- Base of a shelf display stand. It carries a post with a small aircraft on top, and props up a remote control that leans against it.
- Datum: centre of the base on the table, z up, front toward -y.
- Post: tube, 11 mm outside, upright on the datum axis. Its lower end sits at z = 2 mm.
- Remote: its flat back rises at 35 degrees to the table and touches a rubber tip at y = -23 mm. The tip's seat is about 26 mm above the table.
- Rubber tip: 2.4 mm stem with a 3 mm bead that snaps behind a 1.1 mm thick floor; its shoulder is 6.6 mm across.
- Loads: 0.7 N down the post; at most the remote's whole weight, 1.3 N, on the tip.
- It should be hard to notice on a shop shelf, and take no more than a 70 mm circle.
- 20,000 a year.

The stand should disappear behind what it shows, so I choose clear PC, injection moulded. The base is a 60 mm disc, 4 mm high, with a 1.6 mm skin that is open below. It stands on its outer rim, which gives the widest support for the least plastic.

The middle is sunk so that the post seats at 2 mm. A socket 10 mm deep holds the tube with 0.12 to 0.21 mm of room all round for adhesive, and its mouth flares to guide the tube in.

The rest for the remote is a hollow column, 9.2 mm across near the base and 7.2 mm at its top. A solid one would sink and cloud in clear plastic. The core rises from below and leaves walls of about 1.4 mm. It stops 1.1 mm under the top, and that is the floor behind which the rubber tip's bead snaps. The column's foot widens by 1 mm into the disc, where the leaning remote bends it most. This foot reaches 28.6 mm from the centre, while the disc's top starts to round off at 27.9 mm. If it ended level with that top, it would leave a slit up to 0.12 mm high under its front, an undercut that a mould opening straight up can't form. So the foot runs 0.2 mm further down, straight into the rounded edge.

The part in CadQuery (millimetres):

```python
"""Stand foot. Its hollow rest takes the leaning remote's weight on a rubber tip."""

import math
import cadquery as cq

DRAFT = 1
POD_FLOOR = 1.1
FOOT_STEM_D = 2.4
STAND_WALL = 1.6
POST_OD = 11
POST_PLAY = 0.12
HUB_OD = 14.4
SOCKET_DEPTH = 10
FOOT_PLATE_R, FOOT_PLATE_H = 30, 4
REST_Y, REST_ROOT_R, REST_TOP_R, REST_WALL = -23, 4.6, 3.6, 1.4


def turned(*corners):
    """A solid of revolution about Z from corners (r, z)."""
    return cq.Workplane("XZ").polyline(corners).close().revolve(360, (0, 0, 0), (0, 1, 0))


def pin(d, root, tip, draft=DRAFT):
    """A drafted round about Z, d across at its tip and wider at its root."""
    return turned((0, root), (d / 2 + abs(tip - root) * math.tan(math.radians(draft)), root), (d / 2, tip), (0, tip))


SOCKET_R = POST_OD / 2 + POST_PLAY
POST_Z = STAND_WALL + 0.4


def post_socket(floor, mouth):
    way = math.copysign(1, mouth - floor)
    return turned(
        (SOCKET_R, floor),
        (HUB_OD / 2 + 0.15, floor),
        (HUB_OD / 2, mouth),
        (SOCKET_R + 0.5, mouth),
        (SOCKET_R + 0.09, mouth - 0.5 * way),
    )


REST_Z = 26.316

plate = (
    turned(
        (0, POST_Z - STAND_WALL),
        (HUB_OD / 2, POST_Z - STAND_WALL),
        (HUB_OD / 2 + 3, FOOT_PLATE_H - STAND_WALL),
        (FOOT_PLATE_R - STAND_WALL - 0.1, FOOT_PLATE_H - STAND_WALL),
        (FOOT_PLATE_R - STAND_WALL, 0),
        (FOOT_PLATE_R, 0),
        (FOOT_PLATE_R - 0.15, FOOT_PLATE_H),
        (HUB_OD / 2 + 2.6, FOOT_PLATE_H),
        (HUB_OD / 2 - 0.4, POST_Z),
        (0, POST_Z),
    )
    # The inner corner under the disc, then the disc's upper rim
    .edges(cq.selectors.RadiusNthSelector(-4)).fillet(0.6)
    .edges(cq.selectors.RadiusNthSelector(-2)).fillet(2)
)

# The column's foot starts below the disc's top, so that no slit is left over the rounded edge
column = turned(
    (0, FOOT_PLATE_H - 0.2),
    (REST_ROOT_R + 1, FOOT_PLATE_H - 0.2),
    (REST_ROOT_R, FOOT_PLATE_H + 1),
    (REST_TOP_R, REST_Z),
    (0, REST_Z),
)
hollow = turned(
    (0, 0),
    (REST_ROOT_R - REST_WALL + 0.2, 0),
    (REST_TOP_R - REST_WALL, REST_Z - POD_FLOOR),
    (0, REST_Z - POD_FLOOR),
)

foot = (
    plate
    .union(post_socket(POST_Z, POST_Z + SOCKET_DEPTH))
    .union(column.translate((0, REST_Y, 0)))
    .cut(hollow.translate((0, REST_Y, 0)))
    .cut(pin(FOOT_STEM_D, REST_Z, REST_Z - POD_FLOOR).translate((0, REST_Y, 0)))
)

result = foot
```
